Please design the pin that anchors an actuator's foot in a welded arm frame. One per robot, so 40 a year.

From the frame's middle plane, two outer plates, 8 mm thick, have their outer faces at 156 mm on each side. Two inner lugs, also 8 mm, are centred 58.5 and 97.5 mm to the left. The actuator's bushed eye, 30 mm wide, sits between these lugs. All the holes are 16 mm and reamed in line. The actuator pushes or pulls with up to 7.5 kN and swings slowly through a small angle. The pin must come out sideways for service, without disturbing the frame. It lives outdoors.

At 7.5 kN, the pin is loaded in double shear between the inner lugs: 7,500 / (2 × 200) = 19 MPa. Bending matters more. With the load spread over the eye's width, the moment is 3,750 × (19.5 - 7.5) = 45 N m, or 113 MPa in a 16 mm pin. C45 carries that.

It is bright bar, cut to length and ground to 15.95 mm, which gives 0.05 mm of play in the reamed holes. Blackening alone does little against rust outdoors, so the pin is greased all over when it is fitted, and again whenever it is drawn for service.

The length is 312 mm, flush with both outer plates, so the pin is steadied by all four plates and its ends can be reached from outside. Each end has an M8 thread 18 mm deep, for a screw and a washer wider than the hole. With one end's washer off, the pin draws out sideways. Chamfers of 1 mm help it find each hole in turn.

The model, in CadQuery:

```python
"""Anchor pin."""

import cadquery as cq

PITCH = {3: 0.5, 4: 0.7, 5: 0.8, 6: 1, 8: 1.25, 10: 1.5, 12: 1.75, 16: 2, 20: 2.5}  # ISO 261 coarse
RUN = 0.05
LEG = 40
LEG_Y = 128
EYE_PIN_D = 16
CHEEK_T = 8


def tap(body, face, m, depth):
    """A blind thread in the middle of a face, drilled three pitches deeper."""
    core = round(m - PITCH[m], 1)
    return body.faces(face).workplane(origin=(0, 0, 0)).cboreHole(core, m, depth, depth + 3 * PITCH[m])


ARM_Y = LEG_Y + LEG / 2
d = EYE_PIN_D
half = ARM_Y + CHEEK_T

pin = cq.Workplane("XY").circle((d - RUN) / 2).extrude(half, both=True).faces("<Z or >Z").edges().chamfer(1)
for face in (">Z", "<Z"):
    pin = tap(pin, face, 8, 18)

result = pin
```
